This is the long side cover of a pallet shuttle, 600 a year. Measure from mid-length, from the outermost face inward, and up from the belly.

It runs between corner caps at x = ±515.5 and continues their section: top 131 high, 20 mm outer shoulder radius, lower edge 22 high. The frame's side wall stands 58 mm in, with its top edge at 129, and the cover rests on it. Wheels of 100 mm diameter sit at x = ±171.5 and ±317.5, axles 60 high, outer faces 10 mm in. They must come off sideways with the cover in place. Photocells look out at x = ±92, 88 high, through 18 x 8 lenses. A radio antenna or sounder, 70 x 30, lies under the top at x = 0, 37 mm in. Brackets with M4 threads wait at x = ±88 and ±484, 29 mm in, just above the lower edge. Two separate steel tabs, 24 wide and 3 thick, are welded under the top at x = ±244.5, flat against the side wall, and an M4 screw 102 high holds each to it. It takes knocks from boots and pallets, but no working load.

One sheet of 2 mm DC01 makes top, side and foot. It is laser cut flat, the foot bent, the shoulder rolled to an 18 mm inside radius and the two tabs welded on, then powder coated. The top reaches 65 mm in, so it lies on the side wall's edge. The 36 mm foot stiffens the lower edge and takes four screws from below, through 5.5 mm holes that allow for the frame's tolerance.

One arch on each half frees a pair of wheels: x = 114 to 381 and 112 high, 2 mm over the treads. Its upper corners are cut off by 43 x 31. That keeps metal at the shoulder, and the cut still passes 50.7 mm from the nearest axle, so a 50 mm radius wheel slides out. Openings of 25 x 12 serve the photocells, and one of 78 x 34 in the top serves the antenna or sounder. The top also has two notches and two slots.

The model, in CadQuery:

```python
"""Fairing. Its outer face is y = 0."""

import cadquery as cq

HALF_W = 522
BELLY_Y = 464
DECK_Z = 131
SKIRT_Z = 22
SHOULDER_R = 20
SEAM_X = 515
THIN_T = 2
ARCH_X0, ARCH_X1, ARCH_Z, ARCH_CORNER = 114, 381, 112, (43, 31)
FAIRING_Y, FAIRING_FOOT = 457, 36
TOP_WINDOW, TOP_WINDOW_Y = (78, 34), 485
TOP_NOTCH, TOP_NOTCH_X = (65, 19), 92
TOP_SLOT, TOP_SLOT_AT = (40, 8), (489, 491)
SIDE_WINDOW, SIDE_EYE_X, SIDE_EYE_Z = (25, 12), 92, 88
BRACKET_SEAT = 29
FOOT_BRACKET_XS = (88, 484)
CLEAR = {3: 3.4, 4: 4.5, 5: 5.5, 6: 6.6, 8: 9, 10: 11}
SIDES = (-1, 1)

FOOT_BRACKETS = [(s * x, HALF_W - BELLY_Y - BRACKET_SEAT) for x in FOOT_BRACKET_XS for s in SIDES]
FOOT_R = 2 * THIN_T  # outside radius of the lower bend

fairing = (
    cq.Workplane("YZ")
    .moveTo(HALF_W - FAIRING_Y, DECK_Z)
    .lineTo(SHOULDER_R, DECK_Z)
    .radiusArc((0, DECK_Z - SHOULDER_R), -SHOULDER_R)
    .lineTo(0, SKIRT_Z + FOOT_R)
    .radiusArc((FOOT_R, SKIRT_Z), -FOOT_R)
    .lineTo(FAIRING_FOOT, SKIRT_Z)
    .lineTo(FAIRING_FOOT, SKIRT_Z + THIN_T)
    .lineTo(FOOT_R, SKIRT_Z + THIN_T)
    .radiusArc((THIN_T, SKIRT_Z + FOOT_R), FOOT_R - THIN_T)
    .lineTo(THIN_T, DECK_Z - SHOULDER_R)
    .radiusArc((SHOULDER_R, DECK_Z - THIN_T), SHOULDER_R - THIN_T)
    .lineTo(HALF_W - FAIRING_Y, DECK_Z - THIN_T)
    .close()
    .extrude(SEAM_X, both=True)
)

dx, dz = ARCH_CORNER
arch = [(ARCH_X0, 0), (ARCH_X1, 0), (ARCH_X1, ARCH_Z - dz), (ARCH_X1 - dx, ARCH_Z), (ARCH_X0 + dx, ARCH_Z), (ARCH_X0, ARCH_Z - dz)]
arch_cut = cq.Workplane("XZ").polyline(arch).close().extrude(-FAIRING_FOOT)
side_windows = (
    cq.Workplane("XZ")
    .pushPoints([(s * SIDE_EYE_X, SIDE_EYE_Z) for s in SIDES])
    .rect(*SIDE_WINDOW)
    .extrude(-FAIRING_FOOT)
    .edges("|Y")
    .fillet(1.5)
)
fairing = fairing.cut(arch_cut).cut(arch_cut.mirror("YZ")).cut(side_windows)

deck = cq.Workplane("XY", origin=(0, 0, DECK_Z))
top_window = (
    deck.center(0, HALF_W - TOP_WINDOW_Y)
    .rect(*TOP_WINDOW)
    .extrude(-THIN_T)
    .edges("|Z")
    .fillet(2)
)
top_notches = (
    deck.pushPoints([(s * TOP_NOTCH_X, HALF_W - FAIRING_Y) for s in SIDES])
    .rect(TOP_NOTCH[0], 2 * TOP_NOTCH[1])
    .extrude(-THIN_T)
    .edges("|Z")
    .fillet(2)
)
top_slots = (
    deck.pushPoints([(s * TOP_SLOT_AT[0], HALF_W - TOP_SLOT_AT[1]) for s in SIDES])
    .slot2D(*TOP_SLOT)
    .extrude(-THIN_T)
)
fairing = fairing.cut(top_window).cut(top_notches).cut(top_slots)

foot_holes = (
    cq.Workplane("XY", origin=(0, 0, SKIRT_Z))
    .pushPoints(FOOT_BRACKETS)
    .circle(CLEAR[5] / 2)
    .extrude(THIN_T)
)
fairing = fairing.cut(foot_holes)  # screwed from below

result = fairing
```
